- Job: the base plate of a slitter's knife unit. The unit is built on it at the bench, about 70 kg in all, and slid in from the front.
- Datum: x from the knives' axis along the web, y from the upright's front face (minus is to the front), z = 0 on top.
- Under it: a pedestal over x -10 to 250, y -362 to 0, 12 below the datum, with M8 threads at (225, -347), (225, -40) and (125, -310).
- Behind: the upright, 12 thick and level with the top, but 12 lower over x ±76. Two 6 mm dowels at x = -100 and 185, z = -6, lead the unit in.
- On top: two knife housings, 140 × 30, at y = -330 and 15, with M8 at x ±56 and dowels at ±38; six roller posts at x = -100, 151 and 216, y = -380 and -10, with M5 at ±12; an infeed guard with M4 at x = -55, y = -277.5 and -37.5; a gear cover with M6 at x = ±63, y = -376.
- Dust from cuts at y = -288 to -56 must fall into a tray 56 × 280 below, centred on (-39, -162) and held by M4 screws from below at x = -55 and -23, y = -312 and -12.
- Web force on the posts at x = -100: allow 160 N at their roller's axis, z = 100. The web runs under the roller, so 155 N of it act upward and 40 N toward the knives. 40 a year.

The housings' alignment rests on this plate, so it is 12 mm C45, milled and nickel plated against wear and rust.

It reaches from x = -120 to 250 and 392 to the front, to hold all the posts. A tongue 140 wide runs back to y = 30, over the lowered part of the upright, and carries the rear housing.

The dust slot, 30 × 264, covers all five cuts with 6 mm to spare in front and 26 behind. Beside it 158 mm of plate remains, tongue included: 155 N up at 84 mm and 40 N along the web at 106 mm give 17.3 N m, or 4.6 MPa, so 12 mm is enough.

Housings and posts are screwed from below with countersunk screws, which leaves the top clean. Reamed dowel holes place the housings. The three M8 heads are sunk in the top, within reach from above. The two blind holes in the rear edge are 6.5, so the dowels only lead the deck in and the pedestal gives its height.

The model, in CadQuery:

```python
"""Deck. z = 0 is its top. x is the machine's, where the knives' axis lies at -55 (KNIFE_X): the brief's x is 55 more."""

import cadquery as cq


def grid(us, vs):
    return [(u, v) for v in vs for u in us]


def both(size, middle=0):
    return (middle - size, middle + size)


def about(centre, points):
    return [(centre[0] + u, centre[1] + v) for u, v in points]


PITCH = {3: 0.5, 4: 0.7, 5: 0.8, 6: 1, 8: 1.25, 10: 1.5}
CORE = {3: 2.5, 4: 3.3, 5: 4.2, 6: 5, 8: 6.8, 10: 8.5}
CLEAR = {3: 3.4, 4: 4.5, 5: 5.5, 6: 6.6, 8: 9}
COUNTERBORE = {4: 8, 5: 9.5, 6: 11, 8: 15}
SINK = {5: 5.5, 6: 6.5, 8: 8.5}  # depth of a counterbore
SLIP = 0.02
PLATE = 12
DOWEL = 6
DOWEL_DEPTH = 13
PEDESTAL_X = 65
PEDESTAL_W = 260
DECK_Z = 845
DECK_X, DECK_D = (-175, PEDESTAL_X + PEDESTAL_W / 2), 392
CUTTER_R = 5  # inside corners of the milled plates
DECK_SCREWS, DECK_SPARES = [(170, -347), (170, -40), (70, -310)], grid(both(13, -4), [-42])
DECK_DOWELS, DECK_GUIDE = grid((-155, 130), [DECK_Z - PLATE / 2]), 6.5  # they lead the deck in; the pedestal, milled after welding, gives its height
TRAY_X = -94
TRAY_Y = -162
TRAY_L = 280
DUST_SLOT, DUST_SLOT_X = (30, 264, 10), -86
TRAY_SCREWS = grid(both(16, TRAY_X), both(TRAY_L / 2 + 10, TRAY_Y))
KNIFE_X = -55
HOUSING_W = 140
HOUSING_T = 30
HOUSING_YS = (-330, 15)
CASSETTE_Y = sum(HOUSING_YS) / 2
CASSETTE_FRONT, CASSETTE_BACK = HOUSING_YS[0] - HOUSING_T / 2, HOUSING_YS[1] + HOUSING_T / 2
HOUSING_FEET = both(56)
HOUSING_DOWELS = both(38)
GEAR_COVER_SCREWS = grid(both(63), [-31])  # from below, where the deck overhangs the pedestal
GUARD_X = KNIFE_X - 66
GUARD_SCREWS = grid([GUARD_X + 11], both(120, CASSETTE_Y))
POSTS = [(-155, 115), (96, 155), (161, 115)]
POST_YS = (-380, -10)
POST_FEET = both(12)
UNDERSIDE = cq.Plane(origin=(0, 0, -PLATE), xDir=(1, 0, 0), normal=(0, 0, -1))


def below(points):
    """Points (x, y) of the deck as seen on its underside, where y is reversed."""
    return [(x, -y) for x, y in points]


def countersunk(body, points, thread):
    return body.pushPoints(below(points)).cskHole(CLEAR[thread], 2 * 1.12 * thread, 90)


def cutter(*profile):
    """Turned from (radius, z), with its mouth at z = 0."""
    return cq.Workplane("XZ").polyline(profile).close().revolve(360, (0, 0), (0, 1)).val()


def sunk(body, points, tool):
    return body.pushPoints(points).cutEach(lambda place: tool.moved(place), True)


tongue = both(HOUSING_W / 2, KNIFE_X)
deck = (
    cq.Workplane("XY")
    .polyline([
        (DECK_X[0], -DECK_D), (DECK_X[1], -DECK_D), (DECK_X[1], 0), (tongue[1], 0),
        (tongue[1], CASSETTE_BACK), (tongue[0], CASSETTE_BACK), (tongue[0], 0), (DECK_X[0], 0),
    ])
    .close()
    .extrude(-PLATE)
    .edges("|Z")
    .edges(cq.selectors.BoxSelector((tongue[0] - 1, -1, -PLATE), (tongue[1] + 1, 1, 0)))
    .fillet(CUTTER_R)
)

dust_slot = (
    cq.Workplane("XY")
    .center(DUST_SLOT_X, TRAY_Y)
    .rect(DUST_SLOT[0], DUST_SLOT[1])
    .extrude(-PLATE)
    .edges("|Z")
    .fillet(DUST_SLOT[2])
)
deck = deck.cut(dust_slot)

# from above
deck = deck.copyWorkplane(cq.Workplane("XY"))
deck = deck.pushPoints(DECK_SCREWS).cboreHole(CLEAR[8], COUNTERBORE[8], SINK[8])
deck = deck.pushPoints(DECK_SPARES).hole(6)  # M6
deck = deck.pushPoints(about((KNIFE_X, 0), grid(HOUSING_DOWELS, HOUSING_YS))).cskHole(
    DOWEL - SLIP, DOWEL - SLIP + 2 * 0.5, 90
)  # reamed 0.02 under the dowels' size, as they are pressed in

# from below
deck = deck.copyWorkplane(cq.Workplane(UNDERSIDE))
deck = countersunk(deck, about((KNIFE_X, 0), grid(HOUSING_FEET, HOUSING_YS)), 8)
deck = countersunk(deck, [(x + u, y) for x, _ in POSTS for u, y in grid(POST_FEET, POST_YS)], 5)
deck = countersunk(deck, GUARD_SCREWS, 4)
deck = countersunk(deck, about((KNIFE_X, CASSETTE_FRONT), GEAR_COVER_SCREWS), 6)

core_depth = 7.5 + 2 * PITCH[4]
tray_thread = cutter(
    (0, 0),
    (4 / 2, 0),
    (4 / 2, -7.5),
    (CORE[4] / 2, -7.5),
    (CORE[4] / 2, -core_depth),
    (0, -core_depth - 0.3 * CORE[4]),
)
deck = sunk(deck, below(TRAY_SCREWS), tray_thread)

# from the back
guide = cutter(
    (0, 0),
    (DECK_GUIDE / 2 + 0.5, 0),
    (DECK_GUIDE / 2, -0.5),
    (DECK_GUIDE / 2, -DOWEL_DEPTH),
    (0, -DOWEL_DEPTH - 0.3 * DECK_GUIDE),
)
deck = deck.copyWorkplane(cq.Workplane("ZX"))
deck = sunk(deck, [(z - DECK_Z, x) for x, z in DECK_DOWELS], guide)

result = deck
```
